Air drawn into a skimmer hisses, and a small round silencer quiets it. This part divides the silencer into two chambers and must leave the sound no straight way through. It lies in a 58 mm bore on a ledge 0.5 mm wide. Above it, an inlet tube of 9 mm bore ends 37 mm away, its centre 6 mm off the silencer's axis. Below, the outlet is an 8 mm hole on the axis, 30 mm away. Up to 2,000 l/h of moist, salty air passes, and the part should add next to no resistance. 300 are made a year.

Nothing loads this part but a light air flow, so it is a plain disc routed from 3 mm PVC sheet, 57.8 mm across. That drops into the bore with 0.1 mm all round for cement and rests on the ledge.

Four 8 mm holes lie on a 20 mm radius, so their inner edges are 16 mm from the axis. The inlet's bore reaches only 10.5 mm out and the outlet's 4 mm. Sound from the inlet therefore meets solid plate and has to turn twice. Together the holes open 201 mm², and 2,000 l/h passes at 2.8 m/s, far slower than in the tubes.

CAD program (CadQuery, mm):

```python
"""Baffle. Splits the silencer into two chambers, with no straight way through."""

import cadquery as cq

GLUE = 0.1
DISC_T = 3
SHELL_BORE = 58
BAFFLE_HOLE = 8
BAFFLE_CIRCLE = 20
BAFFLE_HOLES = 4
SILENCER_SPIGOT = SHELL_BORE - 2 * GLUE

result = (
    cq.Workplane("XY")
    .circle(SILENCER_SPIGOT / 2)
    .polarArray(BAFFLE_CIRCLE, 0, 360, BAFFLE_HOLES)
    .circle(BAFFLE_HOLE / 2)
    .extrude(DISC_T)
)
```
